The trainer has a folded sheet floor between its side covers. We need a stand-off that holds the floor's hanging flank out from the frame's main tube.

Take the tube's flat side face as datum. The flank's inner face is 89.5 mm away and parallel to it. The flank is 1.52 mm sheet with a 5.5 mm hole, and an M5 × 10 button-head screw comes through it from outside. The screw's axis is at mid-height of the tube, which is 38.1 mm high.

A patient's tread goes into other supports. This piece only has to take a shoe or a trolley knocking the flank, say 200 N across its outer end. The floor comes off for service, so the screw joint must survive repeated use. Indoors, 1,200 a year.

The knock makes this a short cantilever: 200 N × 89.5 mm = 17.9 N·m at the tube. A 12.7 mm round bar in S355 sees 17,900 / 201 = 89 MPa there, a quarter of its yield. The same diameter leaves almost 4 mm of steel round an M5 thread.

So the piece is a length of bar, sawn to 89.5 mm and welded to the tube by its plain end. No turning is needed. The other end is drilled and tapped M5, 12 mm deep. The screw reaches 8.5 mm in after the sheet, so it never bottoms, and it has more than its own diameter of steel thread to hold through repeated removal. The core hole runs on past the thread to give the tap room. Powder coat goes on after welding, with the tapped hole plugged, since a coat on the thread would jam the screw.

The model, in CadQuery:

```python
"""Floor post."""

import cadquery as cq

FLOOR_POST = (12.7, 89.5)
FLOOR_TAP = 12


def tapped(at, d, depth):
    """A blind thread, with the core hole that runs on beyond it."""
    core, end = TAP_DRILL[d], depth + 3.5 * PITCH[d]
    return (
        cq.Workplane("XZ")
        .polyline([
            (0, 0),
            (d / 2, 0),
            (d / 2, -depth),
            (core / 2, -depth),
            (core / 2, -end),
            (0, -end - 0.3 * core),
        ])
        .close()
        .revolve(360, (0, 0), (0, 1))
        .translate(at)
    )


PITCH = {3: 0.5, 4: 0.7, 5: 0.8, 6: 1, 8: 1.25, 10: 1.5, 12: 1.75, 16: 2}
TAP_DRILL = {3: 2.5, 4: 3.3, 5: 4.2, 6: 5, 8: 6.8, 10: 8.5, 12: 10.2, 16: 14}

length = FLOOR_POST[1]

result = (
    cq.Workplane("XY")
    .circle(FLOOR_POST[0] / 2)
    .extrude(length)
    .cut(tapped((0, 0, length), 5, FLOOR_TAP))
)
```
